Design the 20 K end of a cryopump's cold head, which closes the helium cylinder and draws up to 5 W out of a sheet-metal gas trap fixed to its flat face. Measured from that face, the cylinder (28 mm outside, honed to 26 mm after joining) ends at 32 mm, and a 25.7 mm displacer comes down to 10 mm, strokes 20 mm and breathes through side ports 18 mm above its end. The trap's sheets have four 4.5 mm holes on a 42 mm circle and 54 mm openings that must pass over the station, a temperature sensor 8 mm across needs an M3 screw on the side away from the trap, helium reaches 26 bar against high vacuum with a factor of two on yield, and we build 400 a year.

Heat has to pass from the trap into moving helium, so the station is OFHC copper, turned from bar.

The bore is bare copper from 8 to 32 mm. At the bottom of the stroke the displacer's ports stand at 28 mm, so the gas must run down a 0.25 mm gap along the copper. The bore is 26.2 mm, which lets the hone run out without touching it. Above it, a socket 28.1 mm wide and 8 mm deep takes the cylinder for furnace brazing.

Brazing leaves the copper soft, with a yield of perhaps 40 MPa. The 33 mm hub has a 3.4 mm wall, which sees 2.6 × 13.1 / 3.4 = 10 MPa.

The flange is 50 mm across, so the trap's 54 mm openings clear it by 2 mm a side. It is 8 mm thick for the M4 threads. These go right through, so their screws trap no air. The sensor has an M3 thread.

The part in build123d (millimetres):

```python
"""Second station."""

from math import cos, radians, sin
from build123d import *

EDGE = 0.5
BRAZE_GAP = 0.1
BORE_2 = 26
TUBE_WALL = 1
STATION_2_D = 50
STATION_2_T = 8
STATION_2_HUB = 33
SWEPT_H, HONE_RELIEF, TUBE_SOCKET = 24, 0.2, 8  # bare copper below the tube: the gas sweeps it, and the hone runs out in it
STATION_2_H = STATION_2_T + SWEPT_H + TUBE_SOCKET
STATION_2_PCD = 42
DIODE_A = -45
UP = Vector(0, 0, 1)


def polar(r, angle, z=0):
    return Vector(r * cos(radians(angle)), r * sin(radians(angle)), z)


def circle(pcd, count, start=0, z=0):
    return [polar(pcd / 2, start + 360 * k / count, z) for k in range(count)]


ARRAY_BOLTS = circle(STATION_2_PCD, 4)
DIODE_AT = polar(STATION_2_PCD / 2, DIODE_A)


def disc(d, z0, z1, mode=Mode.ADD):
    with Locations((0, 0, (z0 + z1) / 2)):
        Cylinder(d / 2, abs(z1 - z0), mode=mode)


def bore(d, z0, z1):
    disc(d, z0, z1, Mode.SUBTRACT)


def through(places, d):
    with Locations(*places):
        Hole(d / 2)


def rims(p, *places):
    """The round edges about z at these (diameter, height)."""
    return [e for e in p.edges().filter_by(GeomType.CIRCLE) for d, z in places
            if abs(2 * e.radius - d) < 0.001 and (e.arc_center - UP * z).length < 0.001]


with BuildPart() as p:
    disc(STATION_2_D, 0, STATION_2_T)
    disc(STATION_2_HUB, STATION_2_T, STATION_2_H)
    bore(BORE_2 + HONE_RELIEF, STATION_2_T, STATION_2_H)
    bore(BORE_2 + 2 * TUBE_WALL + BRAZE_GAP, STATION_2_H - TUBE_SOCKET, STATION_2_H)
    chamfer(rims(p, (STATION_2_D, 0), (STATION_2_HUB, STATION_2_H)), EDGE)
    through(ARRAY_BOLTS, 4)
    through([DIODE_AT], 3)

result = p.part
```
